A small solar panel on a toy has to be held so that a child can aim it by hand and it stays put. The panel is an epoxy piece 50 × 21 mm with a 1 mm board, 3 mm thick in all over its slightly smaller face, and it has two contact pads flush in its underside near one end; with its holder it weighs about 7 g. The holder sits on a 6 mm acetal ball with a 2.3 mm neck, at the end of a stalk 4 mm wide that it can fold against. Each pad is met by a folded bronze spring tab, 3.6 mm wide and 0.2 thick, which rises 2.5 mm from its seat to the pad and is pinned through its hole by a 2.2 × 6 mm screw with a 4.2 mm head. A 0.9 mm lead is crimped to each tab and leaves at that end of the panel. The child fits panel, tabs and screws at home.

The panel slides in from one open end, so no frame has to be closed over it. Four lips reach 0.7 mm over the board with 0.15 of play, and a tongue in the floor, freed by two slits, clicks up 0.6 mm behind it.

The tray is 53 × 23.4 mm with a 1.2 mm floor. Under it, two jaws follow the ball's curve, set 0.13 mm closer each, and press with about 4 N. With a friction of 0.2 they hold 2 × 4 × 0.2 × 3 = 4.8 N mm against a turn across the line through both jaws. About that line itself the lever is only the mean distance along their 4.6 mm width, 1.15 mm, and they hold 2 × 4 × 0.2 × 1.15 = 1.8. The weight, some 8 mm off the ball, asks for 0.07 × 8 = 0.6, a third of that. The jaws are open at both ends, so the stalk can fold flat between two guides.

Each tab slides into a slot below the panel. The screw comes from underneath through a boss 7 mm tall, where its head seats at a depth that keeps the point off the panel.

It is moulded in ABS, with windows in the floor under the lips and above the jaws, so that no slides are needed.

The part in build123d (millimetres):

```python
"""Panel tray."""

import functools
from math import radians, tan
from build123d import *

DRAFT, PIN_DRAFT = 0.6, 0.7
BALL_GRIP = 0.26
SLIP = 0.15
LEAD_IN = 0.3
PILOT_D = 1.8
HEAD_ROOM_D = 4.7
BALL_D = 6
TRAY_L, TRAY_W, TRAY_H, TRAY_FLOOR, TRAY_WALL = 53, 23.4, 5, 1.2, 1
SOCKET_X, SOCKET_DROP, JAW_W, JAW_T, JAW_CORNER = -5.6, 4.6, 4.6, 1.2, 1.8
JAW_LIP, JAW_SPREAD, JAW_MOUTH = 1.2, 0.36, 0.4  # the lips' depth under the ball's middle, how far the ball spreads them, and their lead-in
TRAY_BOSS_X, TRAY_BOSS_Y, TRAY_BOSS_D, TRAY_BOSS_H = 7, -20.5, 6.8, 7
TRAY_SCREW_SEAT = -5.5  # seated, a screw's point stays 0.7 under the panel
LIP_Y, LIP_L, LIP_REACH, GUIDE_GAP = (-10, 10), 5, 0.9, 7
CLICK_W, CLICK_L, CLICK_SLIT, CLICK_BARB, GUIDE_X, LEAD_NOTCH = 9.2, 10, 1.8, 0.6, (6.2, 10.2), (4, 1.5)
PANEL_L = 50
PANEL_BOARD = 1
CLICK_PLAY, LIP_Z = 0.3, TRAY_FLOOR + PANEL_BOARD + SLIP  # the barb clicks behind a long panel, and a thick one passes under the lips
TAB_W = 3.6
TAB_T = 0.2
TAB_Z = -1.3
TAB_FOLD = 3.2
TAB_FOLD_R = 0.75


def rect(x0, x1, y0, y1, r=0):
    with BuildSketch() as s:
        with Locations(((x0 + x1) / 2, (y0 + y1) / 2)):
            RectangleRounded(abs(x1 - x0), abs(y1 - y0), r) if r else Rectangle(abs(x1 - x0), abs(y1 - y0))
    return s.sketch


def disc(d, x=0, y=0):
    with BuildSketch() as s:
        with Locations((x, y)):
            Circle(d / 2)
    return s.sketch


def poly(points):
    """A polygon; a third number at a corner rounds it."""
    turn = sum(a[0] * b[1] - a[1] * b[0] for a, b in zip(points, points[1:] + points[:1]))
    with BuildSketch() as s:
        Polygon(*[p[:2] for p in points[::1 if turn > 0 else -1]], align=None)
        for x, y, *r in points:
            if r:
                fillet(s.vertices().sort_by_distance((x, y, 0))[0], r[0])
    return s.sketch


def pad(sketch, start, end, draft=DRAFT, on=Plane.XY, mode=Mode.ADD):
    """Extrudes a sketch along the normal of `on`, from `start`, where it is largest, to `end`."""
    solid = extrude(sketch, amount=abs(end - start), dir=(0, 0, 1), taper=draft, mode=Mode.PRIVATE)
    solid = on.offset(start).location * (solid if end > start else solid.mirror(Plane.XY))
    return solid if mode == Mode.PRIVATE else add(solid, mode=mode)


def pocket(sketch, mouth, floor, draft=DRAFT, on=Plane.XY):
    pad(sketch, mouth, floor, draft, on, Mode.SUBTRACT)


def turned(points, on=Plane.XY, mode=Mode.ADD):
    """Revolves a profile of (radius, height) about the normal of `on`."""
    solid = on.location * revolve(Plane.XZ * poly(points), Axis.Z, mode=Mode.PRIVATE)
    return solid if mode == Mode.PRIVATE else add(solid, mode=mode)


def bore(d, mouth, floor, on=Plane.XY, lead=LEAD_IN, draft=0):
    """A hole with a lead-in at its mouth."""
    narrow = d / 2 - (abs(floor - mouth) - lead) * tan(radians(draft))
    turned([(0, mouth), (d / 2 + lead, mouth), (d / 2, mouth + (lead if floor > mouth else -lead)), (narrow, floor), (0, floor)], on, Mode.SUBTRACT)


def at(x, y):
    return Plane((x, y, 0))


PANEL_END = TRAY_WALL - TRAY_L / 2
TAB_FRONT = TRAY_BOSS_Y + TAB_FOLD + TAB_FOLD_R + TAB_T + 0.1


def lip_windows():
    return [rect(side * (TRAY_W / 2 - TRAY_WALL - 2), side * (TRAY_W / 2 - TRAY_WALL), y - LIP_L / 2 - 0.3, y + LIP_L / 2 + 0.3) for side in (-1, 1) for y in LIP_Y]


def jaw_windows():
    return [rect(SOCKET_X - JAW_W / 2 - 0.1, SOCKET_X + JAW_W / 2 + 0.1, side * 1.2, side * 4) & disc(BALL_D + 0.2, SOCKET_X, -side * BALL_GRIP / 2) for side in (-1, 1)]


def tab_slot(side):
    x, half = side * TRAY_BOSS_X, TAB_W / 2 + 0.1
    return rect(x - half, x + half, PANEL_END - 0.04, TAB_FRONT)


@functools.cache
def make_tray():
    w, l, inside = TRAY_W / 2, TRAY_L / 2, TRAY_W / 2 - TRAY_WALL
    ball = BALL_D / 2
    with BuildPart() as p:
        pad(rect(-w, w, -l, l, 0.3), 0, TRAY_H)
        pocket(rect(-inside - 0.04, inside + 0.04, PANEL_END - 0.04, l + 1), TRAY_H, TRAY_FLOOR)
        # lips over the panel's edges, each above a window
        for window in lip_windows():
            pocket(window, 0, TRAY_FLOOR, 0)
        for side in (-1, 1):
            for y in LIP_Y:
                pad(rect(side * (inside - LIP_REACH), side * (inside + 0.3), y - LIP_L / 2, y + LIP_L / 2), LIP_Z, LIP_Z + 1)
        # tongue at the open end, whose barb clicks behind the panel
        for side in (-1, 1):
            pocket(rect(side * CLICK_W / 2, side * (CLICK_W / 2 + CLICK_SLIT), l - CLICK_L, l + 2, 0.8), 0, TRAY_FLOOR, 0)
        barb = PANEL_END + PANEL_L + CLICK_PLAY
        pad(poly([(barb, TRAY_FLOOR), (l - 0.1, TRAY_FLOOR), (barb + 0.4, TRAY_FLOOR + CLICK_BARB), (barb, TRAY_FLOOR + CLICK_BARB)]), -CLICK_W / 2, CLICK_W / 2, 0, Plane.YZ)
        # each lead's tab slides into a slot under the panel, and a screw through its hole keeps it there
        for side in (-1, 1):
            x = side * TRAY_BOSS_X
            pad(disc(TRAY_BOSS_D, x, TRAY_BOSS_Y), 0, -TRAY_BOSS_H)
            pad(rect(x - TAB_W / 2 - 1.1, x + TAB_W / 2 + 1.1, TRAY_BOSS_Y, TAB_FRONT + 1, 0.8), 0, TAB_Z - 1)
            pocket(disc(HEAD_ROOM_D, x, TRAY_BOSS_Y), -TRAY_BOSS_H, TRAY_SCREW_SEAT)
            bore(PILOT_D, TRAY_SCREW_SEAT, TAB_Z, at(x, TRAY_BOSS_Y), draft=PIN_DRAFT)
            pocket(tab_slot(side), TRAY_FLOOR, TAB_Z, 0)
            pocket(rect(x - LEAD_NOTCH[0] / 2, x + LEAD_NOTCH[0] / 2, -l - 1, PANEL_END + 1.2), 0, LEAD_NOTCH[1], 0)
            # guides that flank the folded stalk
            pad(rect(*GUIDE_X, side * GUIDE_GAP / 2, side * (GUIDE_GAP / 2 + 1.2)), 0, -TRAY_BOSS_H)
        # socket: two jaws of the ball's own curve, set a little close, whose lips reach under it; each presses with about 4 N
        lip, low, outer = -SOCKET_DROP - JAW_LIP, -SOCKET_DROP - JAW_LIP - JAW_MOUTH, ball - BALL_GRIP / 2 + JAW_T
        jaws = turned([(0, 0), (outer, 0), (outer - 0.1, low, 0.5), (0, low)], at(SOCKET_X, 0), Mode.PRIVATE)
        outline = [(SOCKET_X - JAW_W / 2, 0), (SOCKET_X + JAW_W / 2, 0), (SOCKET_X + JAW_W / 2 - 0.1, low - 0.1, JAW_CORNER), (SOCKET_X - JAW_W / 2 + 0.1, low - 0.1, JAW_CORNER)]
        add(jaws & pad(poly(outline), -10, 10, 0, Plane.XZ, Mode.PRIVATE))
        for side in (-1, 1):
            seat = at(SOCKET_X, -side * BALL_GRIP / 2)
            rooms = [turned([(0, 0), (ball + 0.1, 0), (ball - 0.01, -SOCKET_DROP), (0, -SOCKET_DROP)], seat, Mode.PRIVATE),
                     seat.offset(-SOCKET_DROP) * Sphere(ball, mode=Mode.PRIVATE),
                     turned([(0, -SOCKET_DROP), (ball, -SOCKET_DROP), (ball, lip), (ball + LEAD_IN, low), (0, low)], at(SOCKET_X, -side * JAW_SPREAD), Mode.PRIVATE)]
            for room in rooms:
                add(room & pad(rect(-20, 20, 0, side * 10), 0, low, 0, mode=Mode.PRIVATE), mode=Mode.SUBTRACT)
        pad(rect(SOCKET_X - 1.7, SOCKET_X + 1.7, -1.2, 1.2), 0, BALL_D / 2 - SOCKET_DROP, 0)
        for window in jaw_windows():
            pocket(window, 0, TRAY_FLOOR, 0)
    return p.part


result = make_tray()
```
